A folding arm on a phone stabiliser has to lock rigidly, without play, in two positions 129° apart. This part transmits the lock's torque from the arm to the fixed ear beside it.

Datum: the hinge's centre plane, measured outward along the M4 bolt. The arm's cheek ends at 10.2 mm and carries 14 face teeth, 0.7 mm high and as wide as their gaps 0.375 mm up, between radii 2.9 and 5.1 mm, with 40° flanks. The ear lies from 11.05 to about 13.65 mm and has a 9.3 mm outer radius; the opening in it will be made to suit your part. A hand knob with a flat boss 10.4 mm across presses from 14.1 mm outward with about 375 N, and backs off 1.05 mm to free the arm.

The lock must hold 1 N m. Whoever assembles it shouldn't have to look for the right way round. One per product, 100,000 a year.

Play has two places to hide here: between pad and arm, and between pad and ear. Both are closed by the same push of the knob. Toward the arm the pad has 14 matching teeth that meet on their flanks. Toward the ear it is a seven-sided wedge, drawn round a circle of 10.3 mm at the teeth and 12 mm at the knob, with a 15° taper. The ear's opening must be drawn round circles 0.06 mm smaller: the wedge then bites 0.11 mm before the teeth are home, and the ear bends in by that much. An opening of the pad's own size could leave play.

Seven flats to 14 teeth means that every way of inserting it meshes. Five tooth pitches are 128.6°, close enough to the 129° fold.

At 4 mm mean radius 1 N m is 250 N, or about 13 MPa of shear even if all of it crossed the teeth at half height, where they are 0.9 mm wide and, as their ends slope too, 1.57 mm long. PA6-GF30 bears that. The flanks push back with 210 N. The wedge pushes back too: its flats bear about 1.8 mm off their middles, which makes 560 N and, through the 15° taper, 150 N along the bolt. Together that is 360 N, only just less than the 375 N the knob gives, before friction helps.

The body is 3.15 mm thick with a 4.2 mm hole. It is moulded with teeth and taper in one half of the mould, so they stay aligned.

The model, in CadQuery:

```python
"""Thrust pad. The knob presses its teeth into those of the arm and its taper into the ear: a rigid lock without play.

z = 0 is the face under the knob, 14.1 mm out from the hinge's centre plane; Z points outward, and the teeth point toward -Z.
"""

import math
import cadquery as cq

EAR_SEAT = 14.1
BOLT_PASS = 4.2
LOCK_TEETH, LOCK_RADII, LOCK_HEIGHT, LOCK_FLANK, LOCK_TIP = 14, (2.9, 5.1), 0.75, 40, 0.05  # face teeth of cheek and thrust pad, which mesh open and folded
THRUST_D = 10.3
THRUST_TAPER = 15
CHEEK_Y = (8.5, 10.2)


def tan(angle):
    return math.tan(math.radians(angle))


LOCK_ROOT = CHEEK_Y[1] + LOCK_HEIGHT  # the thrust pad's face


def thrust_wedge(d, z0, z1):
    """The thrust pad's taper has one flat to two teeth, so that they mesh whichever way round it goes in."""
    flats = LOCK_TEETH // 2
    over_corners = 1 / math.cos(math.pi / flats)
    return (
        cq.Workplane("XY", origin=(0, 0, z0))
        .polygon(flats, d * over_corners)
        .workplane(offset=z1 - z0)
        .polygon(flats, (d + 2 * (z1 - z0) * tan(THRUST_TAPER)) * over_corners)
        .loft(ruled=True)
    )


def lock_teeth():
    """A ring of face teeth on z = 0; tooth and gap are equally wide at half height, so that two rings meet on their flanks."""
    slope, foot = tan(90 / LOCK_TEETH), LOCK_HEIGHT / 2 * tan(LOCK_FLANK)
    side = [(r, r * slope + foot) for r in LOCK_RADII]
    tooth = (
        cq.Workplane("XY")
        .polyline([(r, -half) for r, half in side] + side[::-1])
        .close()
        .extrude(LOCK_HEIGHT - LOCK_TIP, taper=LOCK_FLANK)
    )
    ring = tooth
    for k in range(1, LOCK_TEETH):
        ring = ring.union(tooth.rotate((0, 0, 0), (0, 0, 1), k * 360 / LOCK_TEETH))
    return ring


teeth = lock_teeth().rotate((0, 0, 0), (1, 0, 0), 180).translate((0, 0, LOCK_ROOT - EAR_SEAT))

result = (
    thrust_wedge(THRUST_D, LOCK_ROOT - EAR_SEAT, 0)
    .union(teeth)
    .faces(">Z")
    .workplane(origin=(0, 0, 0))
    .hole(BOLT_PASS)
)
```
